A switchgear cabinet of up to 1,100 kg is lifted at four points by vertical slings, and this part is one of the two points on its right side. It stands against the inner face of the side wall, where wall and roof flange, 2 mm of steel each, share an 11 mm hole 27 mm below the roof's top face; above that hole it passes through a roof slot that is 62 mm long and reaches 7 mm inward from the wall. Its eye takes a shackle pin of up to 25 mm above the roof, and since two diagonal points may carry everything, each must hold 1,100 × 9.81 / 2 = 5.4 kN; the cabinet stands indoors, and 1,200 pieces are needed a year.

The pull is straight up and lies almost in the wall's plane, so a flat plate is enough. I cut it from 6 mm S235 and zinc plate it.

One M10 bolt through the wall's hole carries it. A single bolt would let the lug swing, but its 60 mm width has only 1 mm of play at each end of the roof slot, which keeps it upright.

The 26 mm eye sits 60 mm above the bolt, so its lower edge clears the roof by 20 mm. The largest shackle sets this height: its own eye, about 52 mm across for a 25 mm pin, reaches 26 mm below the pin's middle, which stands at most 60 − 27 + 0.5 = 33.5 mm above the roof. That leaves 7.5 mm; with the lug's eye only 50 mm above the bolt, that shackle would foul the roof by 2.5 mm. The two lugs on the left side are another piece, and I ask their designer to raise their eyes by 10 mm, to the same 33 mm above the roof. The head is rounded to a 30 mm radius about the eye. The section through the eye is the weakest: 5,400 / ((60 − 26) × 6) = 26 MPa. The bolt presses on its hole with 5,400 / (10 × 6) = 90 MPa, and 22 mm of plate below the hole's centre keeps it from tearing out.

The part in build123d (millimetres):

```python
"""Lug."""

from build123d import *

LUG_W = 60
LUG_T = 6
LUG_EYE = 60  # above the bolt, so that the eye of a shackle with a 25 pin clears the roof
LUG_EYE_D = 26
LUG_FOOT = 22


def both(size):
    return (-size, size)


CUT = Mode.SUBTRACT
WAYS = {"+x": (1, 0, 0), "-x": (-1, 0, 0), "+y": (0, 1, 0), "-y": (0, -1, 0), "+z": (0, 0, 1), "-z": (0, 0, -1)}
CLEARANCE = {4: 4.5, 5: 5.5, 6: 6.6, 6.4: 6.5, 8: 9, 10: 11, 12: 13.5, 16: 17.5}


def across(axis, at):
    """The sketch plane square to an axis. Its two coordinates are the other axes, in the order x, y, z."""
    return {"x": Plane.YZ.offset(at), "y": Plane.XZ.offset(-at), "z": Plane.XY.offset(at)}[axis]


def outline(*corners):
    """A face through corners (u, v), or (u, v, radius) where they are rounded."""
    with BuildSketch() as face:
        with BuildLine():
            Polyline(*[corner[:2] for corner in corners], close=True)
        make_face()
        for u, v, radius in (corner for corner in corners if len(corner) == 3 and corner[2]):
            fillet(face.vertices().sort_by_distance((u, v, 0))[0], radius)
    return face.sketch


def rect(us, vs, radius=0):
    return outline((us[0], vs[0], radius), (us[1], vs[0], radius), (us[1], vs[1], radius), (us[0], vs[1], radius))


def discs(diameter, *centres):
    with BuildSketch() as face:
        with Locations(*(centres or [(0, 0)])):
            Circle(diameter / 2)
    return face.sketch


def prism(sketch, axis, start, end, mode=Mode.ADD):
    """Extrudes a sketch along an axis, from start to end."""
    extrude(across(axis, min(start, end)) * sketch, amount=abs(end - start), dir=WAYS["+" + axis], mode=mode)


def lifting_eye(foot, hole):
    prism(rect(both(LUG_W / 2), (-foot, LUG_EYE)), "x", *both(LUG_T / 2))
    prism(discs(LUG_W, (0, LUG_EYE)), "x", *both(LUG_T / 2))
    prism(discs(LUG_EYE_D, (0, LUG_EYE)), "x", *both(LUG_T / 2), CUT)
    prism(discs(hole), "x", *both(LUG_T / 2), CUT)


with BuildPart() as lug:
    lifting_eye(LUG_FOOT, CLEARANCE[10])

result = lug.part
```
